- Ball of a soft thumb: links the fixed root to the first thumb link, and rolls 0 to 90° toward the palm.
- Datum: centre of a fixed 8 mm ball on the roll axis; z up that axis, x outward in the flat hand, y backward. The ball stands on a fixed 5 mm stem, which runs inward from it, 24° below -x; this piece must turn freely round both.
- First link: a 20 mm round with a flat 7 mm from its axis. The axis passes (24.1, -6.0, 5.6), 17° above x; the flat is turned 35° about it. It folds 0 to 90° about a line 6 mm behind the flat.
- Closing tendon: a 6 mm tube from the ball to (23.7, -8.1, 7.0).
- Stiffening tendon: enters at (4.8, 1.3, -7.5) from the root, then a 3 mm tube toward (16.8, -1.9, 0.4).
- Roll tendon: enters at (6.5, -8.7, -3.0) and ends in this piece with 35 N; renewable from outside.
- Soft to touch, dry indoors; 10 a year.

Two folds at odd angles and a soft surface make this a silicone casting. It cures onto the root and the first link, so neither joint needs a pin.

The roll hinge is a 10 mm column, 23 mm high, on the roll axis. A pocket in it clears the ball by 0.15 mm and lets the stiffening string cross freely. Silicone stays whole above and below the pocket, but only 0.85 mm thick behind the ball. The flank beside the hinge runs forward at 60° from x, so it is cut back by 30°, the thenar's share of the 90° roll notch; the root gives the other 60°.

The heel is a 21 x 24 mm block with 6 mm corners, which gives the roll tendon's end enough depth. It blends into the round of the first link within 5 mm. That tendon's seat has a shoulder and a cross hole for a wire, which together spread 35 N over 34 mm², about 1 MPa. The seat opens under the heel, so the string can be renewed.

CAD program (CadQuery, mm):

```python
"""Thenar. The roll hinge and the heel, up to the thumb's first notch; its origin is the ball's centre.
Until the last step, heights count from a point on the roll axis 14 mm below that."""

from math import cos, radians, sin, sqrt, tan
import cadquery as cq

DIGIT_D, FLAT_Y = 20, -7
FIRST_NOTCH, DIGIT_SUNK = 8, 1.5  # from the root; so far it runs on into the palm
NOTCH_DEPTH, NOTCH_RANGE = 6, 90
PIVOT_Y = FLAT_Y + NOTCH_DEPTH  # a notch folds about its root
LAP_SKIN, LAP_FROM, LAP_TO = 0.6, 10, 58  # two links lap under the skin, between these angles about the root
FLEXOR_Y, STIFFENER_Y = -2.5, 5
FLEXOR_LINER_D = 6
LINER_D = 4
THIN_LINER_D = 3
LINER_GRIP = 0.4
FLEXOR_CHANNEL_D, CHANNEL_D, THIN_CHANNEL_D = (d - LINER_GRIP for d in (FLEXOR_LINER_D, LINER_D, THIN_LINER_D))
SHORT_LINER_L = 5
REAR_GAP = 8.5  # from a notch's middle to the rear liner before it
ANCHOR_LINER_D = 6
ANCHOR_SHOULDER = 2
ANCHOR_HOLE_D = 1.3
ANCHOR_AT = 5.5
WRIST_W = 65
THUMB_RISE, THUMB_TURN = 32, 35  # above the level; gripping face turned about the thumb's own line
ROLL_LEAN = 15
ROLL_RANGE = 90
WEB_D, WEB_H, WEB_Z, WEB_BAND = 10, 23, 13, 4  # the roll hinge; WEB_Z: its middle, up the roll axis
THENAR_FLANK = 60
THUMB_AT, THENAR_L = (4, -6, 13.5), 21  # where the thumb's line begins, from the roll axis; from there to the first notch
HEEL_W, HEEL_H, HEEL_R, HEEL_L, HEEL_BLEND = 21, 24, 6, 11, 5
BALL_D = 8
BALL_Z = 14
BALL_ROOM = 0.15
REAR_CROSSING_Y, REAR_CROSSING_Z = 1.3, 6.5
POCKET_FROM, POCKET_BACK = 5, 2.6  # the pocket in the roll hinge opens into the notch
LAP_LAND_AT, LAP_LAND_L = (-1, 1), 6  # the feather edge between the flexor's channel and the first lap is cut back
ROLL_IN_THENAR = (6, 11)
ROLL_ANCHOR_SWING, ROLL_ANCHOR_DIP = 15, 20  # its anchor runs toward the back and down, and opens under the heel
ROLL_ANCHOR_IN, ROLL_WIRE_TURN = 1, 75  # from the flank to its liner; its wire lies across the heel


def line(start, end):
    """A place at the start, with z toward the end."""
    return cq.Plane(start, None, end - start).location


def on_flank(out):
    """A point on the thenar's flank of the roll notch, so far out from the hinge, seen along the roll axis."""
    corner, flank = radians(ROLL_RANGE / 2), radians(THENAR_FLANK)
    return WEB_D / 2 * sin(corner) + out * cos(flank), -WEB_D / 2 * cos(corner) - out * sin(flank)


THUMB_NOTCH = (cq.Location(THUMB_AT, (0, 90 - THUMB_RISE + ROLL_LEAN, 0))
               * cq.Location((0, 0, THENAR_L), (0, 0, -THUMB_TURN)))
ON_BALL = cq.Vector(0, 0, BALL_Z)
FLEXOR_END = cq.Vector((THUMB_NOTCH * cq.Location((0, FLEXOR_Y, 0))).toTuple()[0])
THENAR_FLEXOR = line(ON_BALL, FLEXOR_END)
THENAR_FLEXOR_L = (FLEXOR_END - ON_BALL).Length
REAR_MOUTH = cq.Vector(sqrt((WEB_D / 2) ** 2 - REAR_CROSSING_Y**2), REAR_CROSSING_Y, REAR_CROSSING_Z)
STIFFENER_MOUTH = cq.Vector((THUMB_NOTCH * cq.Location((0, STIFFENER_Y, -REAR_GAP))).toTuple()[0])
THENAR_STIFFENER = line(REAR_MOUTH, STIFFENER_MOUTH)
ROLL_ANCHOR = (cq.Location((*on_flank(ROLL_IN_THENAR[0]), ROLL_IN_THENAR[1]), (0, 0, ROLL_ANCHOR_SWING))
               * cq.Location((0, 0, 0), (0, 90 + ROLL_ANCHOR_DIP, 0))
               * cq.Location((0, 0, ROLL_ANCHOR_IN), (0, 0, ROLL_WIRE_TURN)))


def notch_section():
    """The vee of a notch, seen along x."""
    lip = DIGIT_D / 2 * tan(radians(NOTCH_RANGE / 2))
    return (cq.Workplane("YZ")
            .polyline([(PIVOT_Y, 0), (PIVOT_Y - DIGIT_D / 2, lip), (PIVOT_Y - DIGIT_D / 2, -lip)]).close())


def roll_notch():
    """All that lies beyond one rim of the roll hinge and its flank, seen along the roll axis."""
    far, rim = 3 * DIGIT_D, WEB_BAND / 2
    inner, lip = on_flank(-WEB_D / 4), on_flank(far)
    outline = [(rim, far), (rim, 0), inner, lip, (-far, lip[1]), (-far, far)]
    return cq.Workplane("XY").polyline(outline).close().extrude(WRIST_W, both=True)


def beyond_notch():
    """All of a body that lies beyond a notch, with the tongue that laps back under the skin of the link before it."""
    r = DIGIT_D / 2 - LAP_SKIN
    half = sqrt(r**2 - PIVOT_Y**2)
    tongue = (cq.Workplane("XY")
              .moveTo(-half, PIVOT_Y).threePointArc((0, r), (half, PIVOT_Y)).close()
              .revolve(LAP_FROM + LAP_TO, (0, PIVOT_Y, 0), (-1, PIVOT_Y, 0))
              .rotate((0, PIVOT_Y, 0), (1, PIVOT_Y, 0), LAP_FROM))
    rim = PIVOT_Y + DIGIT_D, DIGIT_D * tan(radians(LAP_FROM))
    return (cq.Workplane("YZ")
            .polyline([(-DIGIT_D, 0), (PIVOT_Y, 0), rim, (rim[0], 2 * DIGIT_D), (-DIGIT_D, 2 * DIGIT_D)]).close()
            .extrude(DIGIT_D / 2 + 0.2, both=True)
            .union(tongue))


def roll_hinge():
    return cq.Workplane("XY", origin=(0, 0, WEB_Z - WEB_H / 2)).circle(WEB_D / 2).extrude(WEB_H)


def roll_pocket():
    """The room for the ball and the rear tendon; the hinge stays whole above, below and behind it."""
    top = BALL_Z + BALL_D / 2 + 2 * BALL_ROOM
    ball = cq.Workplane("XY", origin=(0, 0, BALL_Z)).sphere(BALL_D / 2 + BALL_ROOM)
    return (cq.Workplane("XY", origin=(0, POCKET_BACK - WEB_D, POCKET_FROM))
            .box(WEB_D + 2 * BALL_ROOM, WEB_D, top - POCKET_FROM, centered=(True, False, False))
            .union(ball))


def rounded_rect(width, height, r, z):
    wire = cq.Workplane("XY").rect(width, height).val()
    return wire.fillet2D(r, wire.Vertices()).moved(cq.Location((0, 0, z)))


def thumb_heel():
    """A square heel that flows into the digit's round; z runs along the thumb's line."""
    blend = cq.Solid.makeLoft([
        rounded_rect(HEEL_H, HEEL_W, HEEL_R, HEEL_L),
        rounded_rect(DIGIT_D + 0.4, DIGIT_D + 0.4, DIGIT_D / 2, HEEL_L + HEEL_BLEND),
    ])
    return cq.Workplane("XY").box(HEEL_H, HEEL_W, 2 * HEEL_L).edges("|Z").fillet(HEEL_R).union(cq.Workplane(obj=blend))


def thumb_blank():
    """From the roll hinge to the first notch."""
    root = -FIRST_NOTCH - DIGIT_SUNK
    digit = cq.Workplane("XY", origin=(0, 0, root)).circle(DIGIT_D / 2).extrude(DIGIT_D - root)
    below_flat = cq.Workplane("XY", origin=(0, FLAT_Y - DIGIT_D / 2, 0)).box(WRIST_W, DIGIT_D, 2 * WRIST_W)
    # z = 0 is the first notch
    thumb = (thumb_heel()
             .rotate((0, 0, 0), (0, 0, 1), THUMB_TURN)
             .translate((0, 0, -THENAR_L))
             .union(digit)
             .cut(below_flat)
             .cut(notch_section().extrude(DIGIT_D, both=True))
             .cut(beyond_notch()))
    return (cq.Workplane(obj=thumb.val().moved(THUMB_NOTCH))
            .cut(roll_notch())
            .union(roll_hinge())
            .cut(roll_pocket()))


THENAR_RODS = [(THUMB_NOTCH * cq.Location((0, FLEXOR_Y, -0.5)), FLEXOR_CHANNEL_D, DIGIT_D),
               (THUMB_NOTCH * cq.Location((0, STIFFENER_Y, -REAR_GAP)), CHANNEL_D, DIGIT_D),
               (THENAR_FLEXOR, FLEXOR_CHANNEL_D, THENAR_FLEXOR_L),
               (THUMB_NOTCH * cq.Location((*LAP_LAND_AT, -LAP_LAND_L)), CHANNEL_D, LAP_LAND_L - 1),
               (THENAR_STIFFENER * cq.Location((0, 0, -1.5)), THIN_CHANNEL_D, THENAR_L - REAR_GAP + 4),
               (ROLL_ANCHOR * cq.Location((0, 0, -SHORT_LINER_L)), CHANNEL_D, SHORT_LINER_L + ANCHOR_SHOULDER),
               (ROLL_ANCHOR * cq.Location((0, 0, ANCHOR_SHOULDER)), ANCHOR_LINER_D - LINER_GRIP, DIGIT_D),
               (ROLL_ANCHOR * cq.Location((0, 0, ANCHOR_SHOULDER + ANCHOR_AT), (0, 90, 0)) * cq.Location((0, 0, -DIGIT_D)),
                ANCHOR_HOLE_D, 2 * DIGIT_D)]

thenar = thumb_blank()
for place, d, length in THENAR_RODS:
    thenar = thenar.cut(cq.Workplane(obj=cq.Solid.makeCylinder(d / 2, length).moved(place)))

result = thenar.translate((0, 0, -BALL_Z))
```
